The gripping face of a prosthetic thumb should be soft and hold smooth objects. Datum: tip joint, x to the thumb's end, z to the gripping side, y from the mid-plane.

- Sits on a printed core whose upper face runs through x, z = (8, 5), (19, 3.6), (27, 0) and (41, -3.2).
- The core has a slot 3 mm wide, from x = 21.5 to 33.8 and down to z = -6.2. Toward the joint its floor rises from x, z = (29, -6.2) to (23, -3). A 1.7 mm screw crosses it at (30.5, -3.9).
- The thumb's body ends in a 9.8 mm radius about the joint, and the tip bends forward by 51° over it.
- Grip: 14.5 N at (28, 8), in any direction along the face too.
- Outside it continues the core's rounded shape, about 16 mm wide, within 13 mm of the joint's level and 41 mm of its axis.
- Must be replaceable with a screwdriver; 25 a year.

A pad that is only glued on would peel at its edges and be hard to replace. This one has a tongue, 3 mm thick, that fills the core's slot. The screw passes through a 1.7 mm hole in it, so side loads go into the slot's walls and one screw frees the pad.

It is solid silicone, 8 to 9 mm thick under the grip, and so gives way to the shape of an object. Twelve staggered rows of pimples stand about 0.4 mm proud on the gripping face, for hold on smooth things.

Toward the joint the pad is cut to an 11.4 mm radius. That leaves 1.6 mm to the thumb's body, so the rubber doesn't rub as the tip bends.

It is pressed in a mould that parts along the mid-plane. The screw's hole then lies in the direction of opening, and a plain pin forms it.

The model, in CadQuery:

```python
"""Thumb pad. The grey, pimpled gripping face of the thumb."""

import math
import cadquery as cq

THUMB_END_R = 9.8
THUMB_TIP_ROWS = [(0.8, 8.5, 0, 8.2, 9.6, 3.2), (1.4, 19, 0, 8.2, 10.2, 2.8), (0.2, 27, 8, 7.6, 8.8, 2.5), (-1.8, 32.5, 16, 6.8, 6.8, 2.2)]  # sections: z, x, lean, half width, half depth, fullness; digit() builds them upright, and calls the first two y and z
THUMB_PAD_LINE = [(8, 5), (19, 3.6), (27, 0), (41, -3.2)]
THUMB_PAD_SCREW = (30.5, -3.9)


def between(rows, at):
    """The row at a value of its first column, on a smooth curve that never overshoots the rows."""
    k = max(i for i in range(len(rows) - 1) if i == 0 or rows[i][0] <= at)
    rates = [[(v - u) / (b[0] - a[0]) for u, v in zip(a, b)] for a, b in zip(rows, rows[1:])]
    slopes = [rates[0], *([2 * p * q / (p + q) if p * q > 0 else 0 for p, q in zip(a, b)] for a, b in zip(rates, rates[1:])), rates[-1]]
    h = rows[k + 1][0] - rows[k][0]
    t = (at - rows[k][0]) / h
    return [(1 + 2 * t) * (1 - t) ** 2 * a + t * (1 - t) ** 2 * h * p + t * t * (3 - 2 * t) * b + t * t * (t - 1) * h * q for a, b, p, q in zip(rows[k], rows[k + 1], slopes[k], slopes[k + 1])]


def steps(first, last, count):
    return [first + (last - first) * k / (count - 1) for k in range(count)]


def turned(point, angle):
    x, y = point
    c, s = math.cos(math.radians(angle)), math.sin(math.radians(angle))
    return x * c - y * s, x * s + y * c


def full_oval(angle, fullness):
    """A point of the unit oval: fullness 2 is a circle, 4 nearly a square."""
    c, s = math.cos(math.radians(angle)), math.sin(math.radians(angle))
    r = (abs(c) ** fullness + abs(s) ** fullness) ** (-1 / fullness)
    return r * c, r * s


def on_digit(row, angle, wall=0.0):
    """A point on a digit's section."""
    y, z, lean, half_w, half_d, fullness = row
    u, v = full_oval(angle, fullness)
    dy, dz = turned((v * (half_d - wall), 0), lean)
    return cq.Vector(u * (half_w - wall), y + dy, z + dz)


def along(rows, share):
    """A digit's section at a share of its length."""
    run = [0]
    for a, b in zip(rows, rows[1:]):
        run.append(run[-1] + math.dist(a[:2], b[:2]))
    return between([(s / run[-1], *row) for s, row in zip(run, rows)], share)[1:]


def digit(rows, dome, wall=0.0, count=9, seam=54):
    """A smooth digit through its sections, closed by a dome; with a wall, the room inside it."""
    sections = [(*r[:3], r[3] - wall, r[4] - wall, r[5]) for r in (along(rows, s) for s in steps(0, 1, count))]
    y, z, lean, half_w, half_d, fullness = sections[-1]
    for angle in (22, 42, 60, 74, 84):
        dy, dz = turned((0, (dome - wall) * math.sin(math.radians(angle))), lean)
        sections.append((y + dy, z + dz, lean, half_w * math.cos(math.radians(angle)), half_d * math.cos(math.radians(angle)), fullness))
    return cq.Solid.makeLoft([
        cq.Wire.assembleEdges([cq.Edge.makeSpline([on_digit(r, a) for a in range(seam, seam + 360, 18)], periodic=True, parameters=list(range(21)))])
        for r in sections
    ])


def pimples(rows, shares, middle, pitch, across):
    """Places of the grip's pimples, in staggered lines on one side of a digit."""
    spots = [(along(rows, s), middle + pitch * (j - (across - 1 - k % 2) / 2)) for k, s in enumerate(shares) for j in range(across - k % 2)]
    return [cq.Location(cq.Plane(on_digit(row, a, 0.25), normal=on_digit(row, a) - on_digit(row, a, 1))) for row, a in spots]


THUMB_DIGIT = cq.Location(cq.Plane((0, 0, 0), (0, 1, 0), (1, 0, 0)))
THUMB_DOME = 6.5


def thumb_pad_side():
    return cq.Workplane("XZ").polyline([*THUMB_PAD_LINE, (41, 20), (8, 20)]).close().extrude(12, both=True)


def thumb_pad_key():
    """A tongue of the pad lies in the tip, and one screw passes through both."""
    return (
        cq.Workplane("XZ")
        .polyline([(21.5, 4), (23, -3), (29, -6.2), (33.3, -6.2), (33.8, 0)])
        .close()
        .extrude(1.5, both=True)
    )


grip = (
    cq.Workplane("XY")
    .pushPoints([THUMB_DIGIT * p for p in pimples(THUMB_TIP_ROWS, steps(0.16, 0.99, 12), 90, 14, 9)])
    .sphere(0.68, combine=False)
)

pad = (
    cq.Workplane(obj=digit(THUMB_TIP_ROWS, THUMB_DOME, seam=288).moved(THUMB_DIGIT))
    .intersect(thumb_pad_side())
    .cut(cq.Workplane("XZ").circle(THUMB_END_R + 1.6).extrude(20, both=True))
    .union(grip)
    .union(thumb_pad_key())
    .cut(cq.Workplane("XZ").pushPoints([THUMB_PAD_SCREW]).circle(0.85).extrude(2, both=True))
)

result = pad
```
